A sample changer's arm pulls itself along a fixed pedestal by a toothed belt. This part ties the belt to the pedestal and also marks the arm's home position.

Datum: the middle of the pedestal lug's top face; x along the belt, z up; mm.

- Lug: 5.6 thick in x, 26 wide in y; pilot for a 2.2 screw at (0, 0.5).
- Belt: 2 mm pitch, 6 wide, centred on y = −9.7; backing from z = 14.5 to 15.2, teeth upward.
- Arm's web: slides past at y = −5.5 to −2.5, above z = 4.
- A boss on the arm passes over the belt at z = 17.5.
- Arm's front cover: its inside face slides past at y = −15.
- A cable lies beyond y = 4.3.
- Home sensor: slot 3 wide, centred on y = 3, open downward from z = 9.5 to 4.5; at home it stands at x = 6.
- Belt pull: 14 N either way.
- 3,000 a year.

Friction alone would need a hard squeeze on a thin belt, so the clamp holds it by its teeth. A slot with five tooth recesses shares the 14 N at under 3 N a tooth. It opens toward the arm's web: the belt slips in sideways, and the web, 0.7 mm away, then keeps it there.

Acetal suits the fine tooth form, and moulding makes slot, base and sensor flag in one piece. The block that holds the slot is cored out from below to avoid a thick lump, and ends 0.6 mm under the passing boss.

The belt pulls about 10 mm to one side of the single screw. A lip, 1.5 mm deep, hangs down beside the lug and stops the clamp from turning. The flag is 1.6 mm thick, which leaves 0.7 mm on each side in the sensor, and reaches 3.3 mm into it.

CAD program (build123d, mm):

```python
"""Belt clamp."""

from math import pi
from build123d import *

XY = Plane.XY
XZ = Plane.XZ
CUT = Mode.SUBTRACT
REACH_TEETH, TURN_TEETH, LARGE_TEETH, PITCH, BELT_W, BELT_T = 16, 20, 90, 2, 6, 0.65  # GT2
REACH_R, TURN_R, LARGE_R = (teeth * PITCH / (2 * pi) - 0.254 for teeth in (REACH_TEETH, TURN_TEETH, LARGE_TEETH))
SENSOR_REACH = 10.5
REACH_MOTOR = (100.5, 128.5)
LUG_X = (-25, 16)
LUG_TOP = 108.5
CLAMP_SCREW = (LUG_X[0], 0.5)
BELT_Y = -9.7
REACH_FLAG_Y = 3
REACH_SENSOR = (-43, 123.5)


def outline(points, r=0, inset=0):
    with BuildSketch() as sketch:
        Polygon(*points, align=None)
        if inset:
            offset(amount=-inset, kind=Kind.INTERSECTION)
        if r:
            fillet(sketch.vertices(), r)
    return sketch.sketch


def rect(u0, u1, v0, v1, r=0):
    return outline([(u0, v0), (u1, v0), (u1, v1), (u0, v1)], r)


def discs(spots, d):
    with BuildSketch() as sketch:
        with Locations(*spots):
            Circle(d / 2)
    return sketch.sketch


def pad(plane, sketch, start, end, draft=0, mode=Mode.ADD):
    """Extrudes a sketch from start to end on the axis square to its plane; the sides lean in by draft."""
    axis, solids = Vector(*map(abs, plane.z_dir)), []
    way = axis * (end - start)
    for face in sketch.faces():
        solid = Solid.extrude(Pos(axis * start) * plane.location * face, way)
        sides = [f for f in solid.faces() if abs(f.normal_at().dot(axis)) < 0.5]
        solids.append(solid.draft(sides, Plane(axis * start, z_dir=way), draft) if draft else solid)
    return add(solids, mode=mode)


CLAMP_TEETH, CLAMP_BELT = 5, REACH_MOTOR[1] - REACH_R - LUG_TOP
CLAMP_X = (0.8, 1.2 + CLAMP_TEETH * PITCH)  # both ends lie between two teeth


def belt_slot():
    """The toothed slot that takes the belt's lower run; the arm's web keeps it in."""
    with BuildSketch() as slot:
        add(rect(CLAMP_X[0] - 1, CLAMP_X[1] + 1, CLAMP_BELT - BELT_T - 0.1, CLAMP_BELT + 0.04))
        with Locations((sum(CLAMP_X) / 2, CLAMP_BELT + 0.2)), GridLocations(PITCH, 0, CLAMP_TEETH, 1):
            Circle(0.6)
    return slot.sketch


with BuildPart() as clamp:
    pad(XY, rect(-2.7, CLAMP_X[1], -14.3, REACH_FLAG_Y + 0.8, 1), 0, 2)
    pad(XY, rect(*CLAMP_X, -14.3, -6.2, 0.5), 2, CLAMP_BELT + 1.7, 0.5)
    pad(XY, rect(3.5, 8.5, REACH_FLAG_Y - 0.8, REACH_FLAG_Y + 0.8), 2, REACH_SENSOR[1] - SENSOR_REACH + 3.3 - LUG_TOP, 1)  # home flag
    pad(XY, rect(CLAMP_X[0] + 2, CLAMP_X[1] - 2, -12.3, -8.2, 0.6), 0, CLAMP_BELT - 2.6, 1, CUT)
    pad(XY, rect(2.9, 4.4, -6, 3.2), 0, -1.5)
    pad(XY, discs([(0, CLAMP_SCREW[1])], 2.4), 0, 2, mode=CUT)
    pad(XZ, belt_slot(), BELT_Y - BELT_W / 2 - 0.1, 0, mode=CUT)

result = clamp.part
```
